A gearmotor needs a mount inside a printed robot body; 40 a year. Datum: the output axis at the motor's face, in mm; "behind" is the motor's side.
- Motor: a boss of 12, 6.5 long, on the axis. The gearbox, 36.8 in diameter, has its centre 7 below the axis. Six M3 threads lie on a 31 circle about that centre, the first level with it; four are enough. They take 3 mm of screw at most. Stock screws are M3 × 6 with a 0.8 spring washer.
- Body: a seat 24.5 below the axis, made of two pads, 9 wide and 29 long, round the threads; between the pads the floor lies 30.5 below the axis. M3 threads lie 12 and 32 behind the face, 26.5 to either side. Between each pair, 22 behind, stands a peg of 4, 3.5 high.

The motor's peak torque is 2.5 N m. The wheel's weight is carried elsewhere, but the axis must line up with a coupling.

This is a flat face and a flat seat at right angles: one laser blank and one bend, with no tooling, in 5052 aluminium, which bends without cracking.

The screws settle the sheet. Six millimetres less the 0.8 washer and 2.28 of sheet leaves 2.9 mm in the gearbox, just under the limit. The gearbox reaches 25.4 below the axis, lower than the seat, so a full-width foot would hit it. The foot is therefore split into two legs with a 40 mm gap, which run back on either side. The same gap removes the sheet at the two lowest motor threads, so the upper four are used.

The boss locates the motor in a 12.3 hole. Holes of 4.3 over the two pegs, 53 apart, set the direction. At peak torque each leg sees about 2.5 N m / 53 mm = 47 N, little for two M3 screws.

The model, in CadQuery:

```python
"""Motor bracket.

The origin is the output axis at the motor's face; y is up, and z points away from the motor.
AXLE_Z and PAD_Z are the heights of the axis and the seat over the ground; only their difference counts here.
"""

import math
import cadquery as cq

SIDES = (1, -1)  # right, left


def both(*points):
    """Each point on the right, then on the left."""
    return [(s * x, *rest) for x, *rest in points for s in SIDES]


def grid(x, y, across, along):
    """The corners of a rectangle about x, y."""
    return [(x + i * across / 2, y + j * along / 2) for i in SIDES for j in SIDES]


CLEAR = {3: 3.4, 4: 4.5, 5: 5.5, 8: 9}
PEG_HOLE = 4.3
AXLE_Z = 58.5
MOTOR_OFFSET = 7
MOTOR_BOSS = 12
MOTOR_PCD = 31
MOTOR_HOLES = [(MOTOR_PCD / 2 * math.cos(a), MOTOR_PCD / 2 * math.sin(a) - MOTOR_OFFSET) for a in map(math.radians, range(0, 360, 60))]
MOTOR_SCREWS = MOTOR_HOLES[:4]
SHEET_T, BEND_R = 2.28, 2.5
PAD_Z, BRACKET_W, BRACKET_GAP, BRACKET_LEG = 34, 66, 40, 40
BRACKET_TOP, BRACKET_SHOULDER, BRACKET_ARCH, BRACKET_R = (14, 15), -10, -15, 4
FOOT_AT, FOOT_PITCH = -22, (53, 20)  # along the axle; across the bracket and along it
FOOT_HOLES, FOOT_PEGS = grid(0, FOOT_AT, *FOOT_PITCH), both((FOOT_PITCH[0] / 2, FOOT_AT))


def bracket_outline(low):
    """The motor bracket seen along the axle, with its legs running down to low."""
    x, gap = BRACKET_W / 2, BRACKET_GAP / 2
    half = [(gap, BRACKET_ARCH), (gap, low), (x, low), (x, BRACKET_SHOULDER), BRACKET_TOP]
    return (
        cq.Workplane("XY")
        .polyline(half + [(-u, v) for u, v in reversed(half)])
        .close()
        .extrude(2 * BRACKET_LEG, both=True)
        .edges("|Z")
        .filter(lambda e: e.Center().y > low + 1)
        .fillet(BRACKET_R)
    )


low = PAD_Z - AXLE_Z

# upright and legs
bracket = (
    cq.Workplane("YZ")
    .polyline([
        (BRACKET_TOP[1], 0),
        (BRACKET_TOP[1], SHEET_T),
        (low, SHEET_T),
        (low, -BRACKET_LEG),
        (low + SHEET_T, -BRACKET_LEG),
        (low + SHEET_T, 0),
    ])
    .close()
    .extrude(BRACKET_W / 2, both=True)
    .edges(cq.selectors.NearestToPointSelector((0, low, SHEET_T)))
    .fillet(BEND_R + SHEET_T)
    .edges(cq.selectors.NearestToPointSelector((0, low + SHEET_T, 0)))
    .fillet(BEND_R)
    .intersect(bracket_outline(low - 1))
)

bracket = (
    bracket.copyWorkplane(cq.Workplane("XY", origin=(0, 0, SHEET_T)))
    .hole(MOTOR_BOSS + 0.3)
    .pushPoints(MOTOR_SCREWS)
    .hole(CLEAR[3])
)

bracket = (
    bracket.copyWorkplane(cq.Workplane("XZ", origin=(0, low, 0)))
    .pushPoints(FOOT_HOLES)
    .hole(CLEAR[3])
    .pushPoints(FOOT_PEGS)
    .hole(PEG_HOLE)
)

result = bracket
```
